Wire leaves a 300 mm spool on a tangent and must enter its liner in line. Design the piece that holds the liner's inlet block; 400 a year.

It is clamped at the spool's axis, between an 8 mm bar with a 104 mm round head and the spool's cover, 316 mm across. Three M8 bolts pass through on a 76 mm circle. Take the direction from the axis to the block as the base line. Seen from the turret's side, the bolts lie 57, 177 and 297 degrees anticlockwise from it.

The inlet block's foot covers 277 to 293 mm along the base line, and 0 to 40 mm to its left in the same view. It has two M5 threads at 285, 8 and 32 mm to the left. The wire runs 69 mm out from the foot and may pull with 100 N. Welding spatter reaches the place. The wire is live at welding voltage, the block is metal, and none of that current may reach the turret.

The block must stand outside the spool's cover, whose radius is 158 mm, so this is an arm from the axis to 300 mm. That is 7 mm past the block's foot.

It is a plain plate of 8 mm S235, laser cut and powder-coated. A 104 mm round head matches the bar behind it and has three 9 mm holes. The arm is 90 mm wide about the base line, because the foot reaches 40 mm to one side and gets 5 mm of margin there. Two 9 mm holes take the M5 screws in insulating bushes of 8 mm, and give the block a little play for lining up.

With 3 mm of laminate under the block's foot, the wire's pull acts 69 + 3 + 4 = 76 mm from the bar's middle: 100 × 76 = 7,600 N mm, over 90 × 8² / 6 = 960 mm³. That is 8 MPa, so the bar barely bends and the wire stays in line.

The wire can touch the block, and two steel screws straight from the block to the bar, with no insulation but paint, would lead the welding current to the turret. So a 3 mm laminate plate of 26 × 50 mm lies under the foot, and M5 × 20 screws pass through the bar in shoulder bushes of glass-epoxy. Each bush reaches 2 mm into an 8.2 mm hole in the laminate, so that no bare screw faces the bar. The screws' heads are 8.5 mm wide and would push plain bushes into the 9 mm holes, so each bush has a shoulder 20 mm wide and 2 mm thick, and on it a steel washer of 15 × 1.2 mm under the head. That leaves 20 - 8 - 3 - 2 - 1.2 = 5.8 mm of screw in the block's thread.

The part in FreeCAD (millimetres):

```python
"""Upper spool bar, drawn where it stands on the robot.

The spool's axis runs along Y through x = -104, z = 531. The base line points 138 degrees from +X toward +Z, and the turret lies toward -Y.
"""

import math
import FreeCAD as App
import Part
from FreeCAD import Vector

SPOOL_FACE, BAR_T = 168, 8  # y at which the bar behind starts, and the thickness of each bar


def polar(r, angle, at=(0, 0)):
    return at[0] + r * math.cos(math.radians(angle)), at[1] + r * math.sin(math.radians(angle))


def ring(count, d, start=0, at=(0, 0)):
    return [polar(d / 2, start + 360 * k / count, at) for k in range(count)]


CLEARANCE = {3: 3.4, 4: 4.5, 5: 5.5, 6: 6.6, 8: 9, 10: 11, 12: 13.5, 16: 18}


def peg(place, d):
    """A plain through hole along Y; only x and z of the place count."""
    return Part.makeCylinder(d / 2, BAR_T + 2, Vector(place.x, SPOOL_FACE + BAR_T - 1, place.z), Vector(0, 1, 0))


SPOOL = (-104, 531)
SPOOL_BOLTS = [Vector(x, 0, z) for x, z in ring(3, 76, 75, SPOOL)]
UPPER_BAR_AT = App.Placement(Vector(SPOOL[0], 0, SPOOL[1]), App.Rotation(Vector(0, 1, 0), -138))
# The inlet block is live. It stands on a laminate plate, and its screws pass through the bar in insulating bushes.
GUIDE_BUSH_D = 8
GUIDE_SCREWS = [UPPER_BAR_AT.multVec(Vector(u, 0, v)) for u, v in [(285, 8), (285, 32)]]

# The bar's outline, with the round end about the spool's axis
length, half, corner_r, end_r = 300, 45, 4, 104 / 2
meet = math.sqrt(end_r**2 - half**2)  # where the round end runs into the sides
u, v = length - corner_r, half - corner_r
k = corner_r * math.sqrt(0.5)


def at(x, z):
    return Vector(x, SPOOL_FACE + BAR_T, z)


outline = Part.Wire([
    Part.Arc(at(meet, half), at(-end_r, 0), at(meet, -half)).toShape(),
    Part.LineSegment(at(meet, -half), at(u, -half)).toShape(),
    Part.Arc(at(u, -half), at(u + k, -v - k), at(length, -v)).toShape(),
    Part.LineSegment(at(length, -v), at(length, v)).toShape(),
    Part.Arc(at(length, v), at(u + k, v + k), at(u, half)).toShape(),
    Part.LineSegment(at(u, half), at(meet, half)).toShape(),
])

piece = Part.Face(outline).extrude(Vector(0, BAR_T, 0)).transformed(UPPER_BAR_AT.toMatrix())
pegs = [peg(p, CLEARANCE[8]) for p in SPOOL_BOLTS]
pegs += [peg(p, GUIDE_BUSH_D + 1) for p in GUIDE_SCREWS]  # the bushes' play lets the block be lined up
piece = piece.cut(pegs)

result = piece
Part.show(result)
```
